- Seals a honey outlet where it passes through the wall of a stainless drum.
- Datum: the outlet's axis. On the outside the wall has a pressed flat, 64 mm across, with a hole of 48.2 mm that is flattened on one side.
- A threaded spigot of 47.8 mm, also with a flat (22.2 mm from the axis), passes through the hole. Its shoulder, 56 mm across, faces the wall.
- A nut inside the drum draws the shoulder toward the wall until 3.3 mm remain between them.
- Honey stands behind the joint at about 0.02 bar, at 5 to 35 °C; warm rinse water follows.
- It touches food, and must come off and go back on when the outlet is cleaned.
- 1,500 a year.

The pressure is tiny, so the joint needs a soft ring that follows a pressed sheet, not a hard squeeze. I use food-grade silicone, 4 mm thick. Drawn down to 3.3 mm it is compressed by 17.5%, which takes up some waviness in the thin wall.

The bore is 47.8 mm, the size of the thread, so the spigot centres the ring. The outside is 56 mm, like the shoulder, which leaves a sealing band 3.9 mm wide round the hole, well inside the 64 mm flat. Where the spigot is flattened, honey can reach the ring's inner edge, but the full band still lies outside it.

The ring is plain and alike on both sides, so it can't be refitted the wrong way round. It is cut from sheet with a steel-rule die, which asks only for an even thickness.

The part in OpenSCAD (millimetres):

```openscad
// Gate gasket.

$fn = 192;

GASKET_T = 4;
GATE_THREAD = 47.8;
GATE_D = 56;

eps = 0.01;

difference() {
    cylinder(h = GASKET_T, d = GATE_D);
    translate([0, 0, -eps])
        cylinder(h = GASKET_T + 2 * eps, d = GATE_THREAD);
}
```
